- Sits between the two ceramic tubes of a vacuum interrupter, seals them to each other and carries the vapour shield inside.
- Ceramics: 84 mm outside, 72 mm bore, flat metallised ends; their outer edges have 0.8 mm chamfers. Both joints must stay gas-tight for life.
- Vapour shield: a stainless tube 90 mm long, 0.28 kg. Its lower half is 67.9 mm across and hangs through the ring; at half height a shoulder of 69.5 mm rests on the ring's top.
- The shield must stay upright and centred under the shock of 10,000 operations.
- Outside the ceramics follows a silicone cushion of even thickness.
- The assembled interrupter passes through a vacuum furnace; ceramic shrinks far less than metal as it cools.
- One in each interrupter, 3,600 a year.

The ring is a seal first and a bracket second. Brazed between two ceramics, it shrinks more than they do, so it must give way before they crack. Soft copper does, and the oxygen-free grade releases little gas into the vacuum.

The flange is only 2 mm thick, which keeps its pull on the ceramic small. At 84 mm it ends flush with the tubes, and the cushion meets no step. Inside the ceramics' chamfers each joint is (82.4 - 72) / 2 = 5.2 mm wide.

A 2 mm edge alone would hold the 90 mm long shield poorly. A collar therefore reaches 3 mm down and makes the socket 5 mm deep. Its 68 mm bore leaves 0.05 mm all round the shield for the braze. Outside, the collar is 71 mm and centres the ring in the lower ceramic with 0.5 mm of play, enough to keep its own shrinkage or swelling off the ceramic's bore.

It is turned in copper, with no coating.

CAD program (OpenSCAD, mm):

```openscad
// Shield ring. Brazed between the ceramics; its collar is the socket of the vapour shield.

$fn = 192;

CERAMIC_D = 84;
CERAMIC_BORE = 72;
RING_T = 2;
SHIELD_D = 68;
COLLAR_H = 3;

eps = 0.01;

difference() {
    union() {
        translate([0, 0, -COLLAR_H])
            cylinder(d = CERAMIC_BORE - 1, h = COLLAR_H + RING_T / 2);
        cylinder(d = CERAMIC_D, h = RING_T);
    }
    translate([0, 0, -COLLAR_H - eps])
        cylinder(d = SHIELD_D, h = COLLAR_H + RING_T + 2 * eps);
}
```
